With a wall charger's module removed, a 12 mm test finger must not reach the live screws and clips behind it, and with the module docked they must stay dry. In mm from the centre line, the live terminals' cable ends and their carrier's top, five terminals at 20 pitch lie 3 below and must be held down, with M6 screws 7 along (tops 1.3 below on 3.2 mm cores, 0.6 above on 5.1 mm ones of 16 mm²) and core notches 7.7 wide at -1, where the cores' bores reach up to 9.5 below (earth, on the left, is 1 further along); bosses level with the top, for 2.9 mm tapping screws with heads 2.4 high, stand at (±30, -7.5/44); 5 mm pins enter at 47 and slide to 39, in clips that lie 5.2 below; and the module's flat back stops 5 above, or 5.2 with its play, against a foam cord 2.5 wide and 3 high. It serves outdoors at -30 to +40 °C, in 100,000 chargers a year.

Keys and pins must get in where a finger must not, so the openings set the design. The cap is moulded in PC V0, a tough insulator, as a plate 2.2 mm thick.

The screw ports are 6.6 mm across, which passes the M6 screws. The pin slots are 6.4 mm wide and 14.4 mm long, for a 5 mm pin that slides 8 mm. Both are far narrower than the 12 mm finger, and collars 2.3 mm high keep it further from the metal. The finger's tip tapers, so it still enters a port by about 2 mm and a slot by about 5.5 mm. From the collars' tops it is at least 2.2 + 2.3 - 0.6 = 3.9 mm to the screws and 2.2 + 2.3 + 5.2 = 9.7 mm to the clips, so it touches neither.

A rim of the same height surrounds all ports and slots, with a groove 1.3 mm deep for the foam cord. The cord is left 5 - 2.2 - 2.3 + 1.3 = 1.8 mm of its 3 mm, or 2.0 mm with the play, so it stays squeezed by a third.

Underneath, two ribs 3 mm high hold each terminal down. A tongue 9 mm long fills each core notch down to just above the bore.

The model, in CadQuery:

```python
"""Terminal cap.

Y = 145 is at the terminals' cable ends and Z = 0 at the carrier's top.
TERMINAL_Z and CAP_Z count from the wall.
"""

import cadquery as cq

DRAFT = 1
RIB_DRAFT = 0.6
SCREW_HOLE = 3.2
DOCK_STROKE = 8
POLE_PITCH, TERMINAL_Y, EARTH_LEAD = 20, 145, 1
POLES = [k * POLE_PITCH for k in range(-2, 3)]
TERMINALS = [(x, TERMINAL_Y + EARTH_LEAD * (x == POLES[0])) for x in POLES]
TERMINAL_W = 12
TERMINAL_L = 22
TERMINAL_H = 16
WIRE_BORE = 7
WIRE_Z = 6
GRUB_Y = 7
PIN_Y = 184
PIN_D = 5
TERMINAL_Z = 4
CAP_Z = 23
CAP_T = 2.2
CAP_Y = (133.5, 201)
CAP_RIM = 2.3
CAP_SEAL, CAP_GROOVE = [(45, 145, 2), (45, 197, 2)], 1.3
CAP_SCREWS = [(x, y) for x in (-30, 30) for y in (137.5, 189)]
GASKET_W = 2.5


def rib(w, h, depth):
    """A rib, w by h at z = 0, that narrows downward."""
    return cq.Workplane("XY").rect(w, h).extrude(depth, taper=RIB_DRAFT).mirror("XY")


def rounded(z, height, grow):
    (x, y0, r), (_, y1, _) = CAP_SEAL
    return (
        cq.Workplane("XY", origin=(0, (y0 + y1) / 2, z))
        .rect(2 * (x + grow), y1 - y0 + 2 * grow)
        .extrude(height)
        .edges("|Z")
        .fillet(r + grow)
    )


def cap_ring(z, height, grow):
    return rounded(z, height, GASKET_W + grow).cut(rounded(z, height, -grow))


def ports(z, height, grow=0, taper=0):
    return (
        cq.Workplane("XY", origin=(0, 0, z))
        .pushPoints([(x, y + GRUB_Y) for x, y in TERMINALS])
        .circle(3.3 + grow)
        .pushPoints([(x, PIN_Y + DOCK_STROKE / 2) for x in POLES])
        .slot2D(DOCK_STROKE + PIN_D + 1.4 + 2 * grow, PIN_D + 1.4 + 2 * grow, 90)
        .extrude(height, taper=taper)
    )


cap = (
    cq.Workplane("XY", origin=(0, sum(CAP_Y) / 2, 0))
    .rect(len(POLES) * POLE_PITCH + 2.2, CAP_Y[1] - CAP_Y[0])
    .extrude(CAP_T)
    .edges("|Z")
    .fillet(2)
    .union(cap_ring(CAP_T, CAP_RIM, 1.2))
    .cut(cap_ring(CAP_T + CAP_RIM - CAP_GROOVE, CAP_GROOVE, 0))
)

tongue = rib(WIRE_BORE + 0.2, 1.5, CAP_Z - (TERMINAL_Z + WIRE_Z + WIRE_BORE / 2 + 0.5))
hold_down = rib(TERMINAL_W - 2, 1.5, CAP_Z - (TERMINAL_Z + TERMINAL_H))
for x, y in TERMINALS:
    # tongues shut the wire notches above the bores
    cap = cap.union(tongue.translate((x, y - 1, 0)))
    for dy in (2, TERMINAL_L - 5):  # ribs hold the terminals down
        cap = cap.union(hold_down.translate((x, y + dy, 0)))

cap = (
    cap.cut(ports(0, CAP_T))
    # collars keep a finger off screws and clips
    .union(ports(CAP_T, CAP_RIM, grow=1.4, taper=DRAFT))
    .cut(ports(CAP_T, CAP_RIM, taper=-DRAFT))
)

screw_holes = (
    cq.Workplane("XY", origin=(0, 0, -1))
    .pushPoints(CAP_SCREWS)
    .circle(SCREW_HOLE / 2)
    .extrude(CAP_T + CAP_RIM + 2)
)

result = cap.cut(screw_holes)
```
